We need 8,000 a year of the rear shell of a garden spotlight's head, which stands in rain and sea air and has to look like bright metal. Measured from the back, a 316 disc of 55.9 x 3 mm is welded in flush; at 62 mm a removable front shell, 58 mm outside, butts against this one, with a smooth 56.2 mm bore to 66.3 mm, then an M56 x 1 thread to 74.5 mm, and an O-ring of 53.5 x 1.5 mm must seal between them to IP65. A lampholder bracket 48.7 mm across its corners goes in from the front, the lamp's face lies at 97 mm and fingers must reach the lamp once the front shell is off, and a hand presses on the head with 100 N.

I turn this from thick 316 tube, so that thread, groove and polished outside come from one piece. The outside is 58 mm, level with the front shell, and the bore is 55 mm. A 56 mm step, 3 mm deep, gives the disc a ledge to sit on for welding.

The front end is a 56 mm spigot, 10.5 mm long, with the male thread. There the bore narrows to 51 mm, or the thread and the O-ring's groove would have no metal under them. As it is, 1.35 mm remains below the 53.7 mm groove, and the bracket still passes with 1.1 mm a side. The groove lies behind the thread, where the smooth bore squeezes the ring by 17%.

The tube ends at 72.5 mm, so the lamp stands 24.5 mm proud and can be gripped. The hand's load is slight for this section.

The model, in CadQuery:

```python
"""Body tube."""

import cadquery as cq

EDGE_BREAK = 0.2
THREAD_CHAMFER = 0.6
HEAD_D = 58
BODY_L = 62
HEAD_CHAMFER = 0.4
HEAD_BORE = 55
PLATE_D = 56
PLATE_T = 3
JOINT_D = 56
JOINT_L = 10.5
JOINT_BORE = 51
TAPER_Z, TAPER_L = BODY_L - 4, (HEAD_BORE - JOINT_BORE) / 2  # where the body's bore narrows under the thread
BODY_GROOVE_AT, BODY_GROOVE_D, BODY_GROOVE_W = 1.5, 53.7, 2.2  # O-ring, greased like the thread


def rims(part, d):
    """The round edges of one diameter, from the lowest to the highest."""
    edges = part.edges("%CIRCLE").filter(lambda e: abs(2 * e.radius() - d) < 0.001).vals()
    return sorted(edges, key=lambda e: e.Center().z)


body = (
    cq.Workplane("XZ")
    .polyline([
        (PLATE_D / 2, 0), (HEAD_D / 2, 0), (HEAD_D / 2, BODY_L), (JOINT_D / 2, BODY_L),
        (JOINT_D / 2, BODY_L + JOINT_L), (JOINT_BORE / 2, BODY_L + JOINT_L), (JOINT_BORE / 2, TAPER_Z + TAPER_L),
        (HEAD_BORE / 2, TAPER_Z), (HEAD_BORE / 2, PLATE_T), (PLATE_D / 2, PLATE_T),
    ])
    .close()
    .revolve(360, (0, 0, 0), (0, 1, 0))
)
body = body.newObject([rims(body, HEAD_D)[0], rims(body, JOINT_BORE)[-1]]).chamfer(HEAD_CHAMFER)
body = body.newObject([rims(body, HEAD_D)[-1]]).chamfer(EDGE_BREAK)
body = body.newObject([rims(body, JOINT_D)[-1]]).chamfer(THREAD_CHAMFER)

groove = (
    cq.Workplane("XY", origin=(0, 0, BODY_L + BODY_GROOVE_AT))
    .circle(HEAD_D / 2)
    .circle(BODY_GROOVE_D / 2)
    .extrude(BODY_GROOVE_W)
)

result = body.cut(groove)
```
